When the power fails, an extension spring lifts a hot soldering iron. Its upper end hangs on the back of the drive motor, and this part is what it hangs on.

The motor's rear cap has a counterbore for one of its M3 tie screws, 6.4 mm wide and 2.4 deep. A longer M3 screw, with a 5.6 mm head, goes through there and will hold your part. The spring is 7 mm across, of 0.8 mm wire. Its open hook has a 5.2 mm mouth and is slipped on from the side. The hook's plane must lie 3.7 mm behind the cap, in line with the lower fixing.

The pull is across the screw, 10 N at rest and 15 at full stroke, many thousands of times a day. The hook must not work its way off. We build 400 machines a year, one in each.

The screw alone is too thin for a 5.2 mm hook, so I put a turned sleeve round it: 5 mm outside, 3.2 mm bore. The hook slips over with 0.2 mm to spare.

The sleeve stands on the floor of the counterbore, 2.4 mm deep, and shows 7.4 mm of neck behind the cap. The hook's plane at 3.7 mm is then the middle of the neck. A rim 10 mm across and 1 mm thick keeps the hook on and gives the screw head a seat.

The pull of 15 N acts 6.1 mm above the foot: 92 N mm. The thin-walled section of 10 mm³ sees 9 MPa, even without help from the screw. Free-cutting steel is therefore plenty. The part comes off the lathe in one piece, 10.8 mm long, and is zinc plated.

The model, in build123d:

```python
"""Motor post. Stands in the counterbore of a tie screw.
Origin on the counterbore's floor, 2.4 mm inside the back of the cap; z runs away from the motor."""

from build123d import *

UP = (0, 0, 1)
ORIGIN = (0, 0, 0)
BASE = (Align.CENTER, Align.CENTER, Align.MIN)
TIE_SINK = 2.4
POST_NECK, POST_L, POST_RIM, POST_HOLE = 5, 7.4, (10, 1), 3.2


def at(point, axis=UP, x=None):
    """The place whose z runs along axis."""
    return Location(Plane(point, x_dir=x, z_dir=axis))


def rod(point, way, d, length, mode=Mode.ADD):
    with Locations(at(point, way)):
        Cylinder(d / 2, length, align=BASE, mode=mode)


length = POST_L + TIE_SINK

with BuildPart() as post:
    rod(ORIGIN, UP, POST_NECK, length)
    rod((0, 0, length), UP, *POST_RIM)
    Hole(POST_HOLE / 2)

result = post.part
```
